- Closes the outer end of a hollow jib link and carries the elbow fork. Datum: the link's centreline in plan; heights from the link's lower edge.
- Behind it: a welded box 130 mm wide and 190 mm high, with 3 mm walls.
- In front: two lugs, each 15 mm thick and 110 mm wide, are welded on at heights 15 to 30 and 102 to 117. Between them, two upright 5 mm ribs are welded to the lugs and to this part, 47 to 52 mm to each side of the centreline.
- Above the upper lug, two 8 mm sheave cheeks reach height 191. A hood lies on them and runs back to this part.
- Two 3 mm ropes pass through at heights of 179 to 181, between 4 mm right and 11 mm left of the centreline.
- Load: 0.95 kN m from the elbow, as 10.9 kN of push and pull in the lugs, in any direction in plan.
- All joints are welded; indoors.
- Yearly need: 60.

The lugs pull on this part between side walls 124 mm apart, so it works as a plate in bending. I make it 10 mm thick. With the 3 mm of the walls behind it, the stress would be (10 / 3)² = 11 times as high. S355 welds readily to the lugs and the box.

The outline is 130 x 191 mm. That covers the box and ends level with the sheave cheeks, so behind the hood no gap stays but the notch's open top, a slot of 36 x 10 mm with the ropes 8 mm below it. The ropes leave near the top, so an open notch serves better than a hole, which would leave only a thin strip above them. It is 36 mm wide and 26 mm deep. The outer rope keeps 5 mm to its side, and both keep over 12 mm to its floor. The notch's corners have a 5 mm radius.

Everything lies in one profile, so laser cutting finishes the part before welding.

The model, in CadQuery:

```python
"""Nose end."""

import cadquery as cq

LINK_Z = 2318
LINK_W = 130
NOSE_DROP = 60
END_T = 10
ROPE_NOTCH_W, ROPE_NOTCH_H = 36, 26
HOOD_TOP = 2449

bottom = LINK_Z - NOSE_DROP
notch = (
    cq.Workplane("XY", origin=(0, HOOD_TOP - bottom, 0))
    .rect(ROPE_NOTCH_W, 2 * ROPE_NOTCH_H)
    .extrude(END_T)
    .edges("|Z")
    .fillet(5)
)
end = (
    cq.Workplane("XY")
    .box(LINK_W, HOOD_TOP - bottom, END_T, centered=(True, False, False))
    .cut(notch)
)

result = end
```
